This ring joins the stator of a small servo motor to its brake housing and lets six wires out sideways. Datum: its front face, on the motor axis; angles run from the outlet side, counter-clockwise seen from the rear.

- Front: the stator frame's spigot, 54.96 mm across and 2.5 long.
- Rear: the brake housing's face at 12.5 mm, with a 54 mm bore 2.3 deep.
- Four M3 screws pass through on a 60 mm circle, at 32° and every 90°.
- The body is 60 mm square, with corners cut back to 19 mm from the axis.
- Live solder pins end 8.4 mm behind the datum. The wire soldered round them, up to 5.8 mm behind it, reaches out to 25.14 mm from the axis.
- The bracket passes over a 27.3 mm rotor in assembly.
- Three wires come from the stator, and two from the brake. All must stay off the rotor, and be in place as the stator closes the front.
- An earth tag needs an M3 thread.
- A cable cover screws to the outlet side with two M3, 6 mm from the datum and 10 mm either side of centre.
- 10,000 a year.

Two centring faces, a web and a side window in one piece, 10,000 times a year, suit a die casting in A380. Only the end faces, fits, screw holes and side window are machined.

The front bore is 55 mm and 2.8 deep; the rear spigot is 53.96 mm and 2 long. The web starts at 11.3 mm, which leaves 2.9 mm to the live pins, and is 3.2 mm thick for the earth thread. Its central hole narrows from 30 to 29.7 mm with the draft, and clears the passing rotor by 1.2 mm a side. The cast wall round the live pins is nearer than the web: beside the wire soldered round them its radius is 26.89 mm, which leaves 1.75 mm.

The brake and earth wires go through a closed opening of 6.5 x 14 mm. The 3.25 mm of metal between it and the central hole keeps them off the rotor. The side window is 11 mm wide and open to the front, so wires are laid in, not threaded. The cover's threads go right through about 5 mm of wall.

The part in CadQuery (millimetres):

```python
"""Lead bracket."""

import math
import cadquery as cq

SIDE = 60
RELIEF = 19  # from the axis to the walls of the corner reliefs
RELIEF_R = 7
EDGE_R = 2
DRAFT = 0.6  # outside of the castings
CORE_DRAFT = 2
STOCK = 0.5  # cast on where a cutter follows
CAST_R = 0.7  # inside corners of the castings
LEAD_IN = 0.4  # chamfer of bores, spigots and seats
FIT = 0.04  # play of a spigot, on the diameter
LEAD_L = 12.5
CLEAR = {2.5: 2.9, 3: 3.4}
TIE_R = 30
TIE_ANGLE = 32
ROOM_D = 54.2  # cast bore of the brackets
REGISTER_D, REGISTER_L = 55, 2.5  # the brackets centre on the frame's spigots
REGISTER_DEEP = REGISTER_L + 0.3
FRAME_LEAD_IN = 0.3
WEB_AT, WEB_HOLE = 11.3, 30  # the earthed web keeps over 2 mm from the solder joints
WAY_AT, WAY_L, WAY_W, WAY_R = 21.5, 6.5, 14, 3  # a closed way through the web keeps the brake and earth wires off the rotor
SPIGOT_D, SPIGOT_L = 54, 2
WINDOW_END, WINDOW_W, WINDOW_R = 10.8, 11, 2.5  # open to the front, so that wires are laid in, not threaded
COVER_SCREW_AT = 6
SIDE_DEEP = 8  # windows and threads in the outlet side go right through the wall
EARTH_AT = (15.2, -13.7)
COVER_SCREW_SIDE = 10


def lean(height, angle):
    return height * math.tan(math.radians(angle))


def outline():
    """The body's section: a square with four relieved corners."""
    return (
        cq.Sketch()
        .rect(SIDE, SIDE)
        .rarray(2 * RELIEF + SIDE, 2 * RELIEF + SIDE, 2, 2)
        .rect(SIDE, SIDE, mode="s")
        .reset()
        .vertices("not(<X or >X or <Y or >Y)")
        .fillet(RELIEF_R)
        .reset()
        .vertices("<X or >X or <Y or >Y")
        .fillet(EDGE_R)
        .reset()
    )


def turned(points):
    """A profile of (radius, z) points, revolved about Z."""
    return cq.Workplane("XZ").polyline(points).close().revolve(360, (0, 0), (0, 1))


def bore(points):
    """The room inside a profile of (radius, z) points."""
    return turned([(0, points[0][1]), *points, (0, points[-1][1])])


def register(d, depth, lead_in):
    """The bore at a casting's front face, which centres it."""
    return [(d / 2 + lead_in, 0), (d / 2, lead_in), (d / 2, depth)]


LEAD_END = LEAD_L + SPIGOT_L
LEAD_MOUTH = register(REGISTER_D, REGISTER_DEEP, FRAME_LEAD_IN)
LEAD_SPIGOT = [((SPIGOT_D - FIT) / 2 - LEAD_IN, LEAD_END), ((SPIGOT_D - FIT) / 2, LEAD_END - LEAD_IN), ((SPIGOT_D - FIT) / 2, LEAD_L)]


def lead_casting():
    body = (
        cq.Workplane("XY", origin=(0, 0, -STOCK))
        .placeSketch(outline())
        .extrude(LEAD_END + 2 * STOCK, taper=DRAFT)
    )
    foot = ROOM_D / 2 - lean(WEB_AT, CORE_DRAFT)
    room = bore([(ROOM_D / 2, -STOCK), (foot, WEB_AT)]).faces(">Z").edges().fillet(2 * CAST_R)

    # for the rotor, and for the brake and earth wires
    web_deep = LEAD_END + STOCK - WEB_AT
    rotor_hole = cq.Workplane("XY", origin=(0, 0, WEB_AT)).circle(WEB_HOLE / 2).extrude(web_deep, taper=3)
    way = (
        cq.Workplane("XY", origin=(WAY_AT, 0, WEB_AT))
        .placeSketch(cq.Sketch().rect(WAY_L, WAY_W).vertices().fillet(WAY_R).reset())
        .extrude(web_deep, taper=3)
    )
    return body.cut(room).cut(rotor_hole).cut(way)


bracket = (
    lead_casting()
    .intersect(cq.Workplane("XY").box(2 * SIDE, 2 * SIDE, LEAD_END, centered=(True, True, False)))
    .cut(bore(LEAD_MOUTH))
    .cut(turned([*LEAD_SPIGOT, (SIDE, LEAD_L), (SIDE, LEAD_END)]))
)

bracket = (
    bracket.copyWorkplane(cq.Workplane("XY", origin=(0, 0, LEAD_END)))
    .pushPoints([EARTH_AT])  # M3
    .hole(3)
    .polarArray(TIE_R, TIE_ANGLE, 360, 4)
    .hole(CLEAR[3])
)

# wire window, and M3 for the cover
outlet_side = cq.Plane(origin=(SIDE / 2, 0, 0), xDir=(0, 0, 1), normal=(1, 0, 0))
window = (
    cq.Workplane(outlet_side)
    .rect(2 * WINDOW_END, WINDOW_W)
    .extrude(-SIDE_DEEP)
    .edges("|X")
    .fillet(WINDOW_R)
)
cover_screws = (
    cq.Workplane(outlet_side)
    .pushPoints([(COVER_SCREW_AT, -COVER_SCREW_SIDE), (COVER_SCREW_AT, COVER_SCREW_SIDE)])
    .circle(3 / 2)
    .extrude(-SIDE_DEEP)
)

result = bracket.cut(window).cut(cover_screws)
```
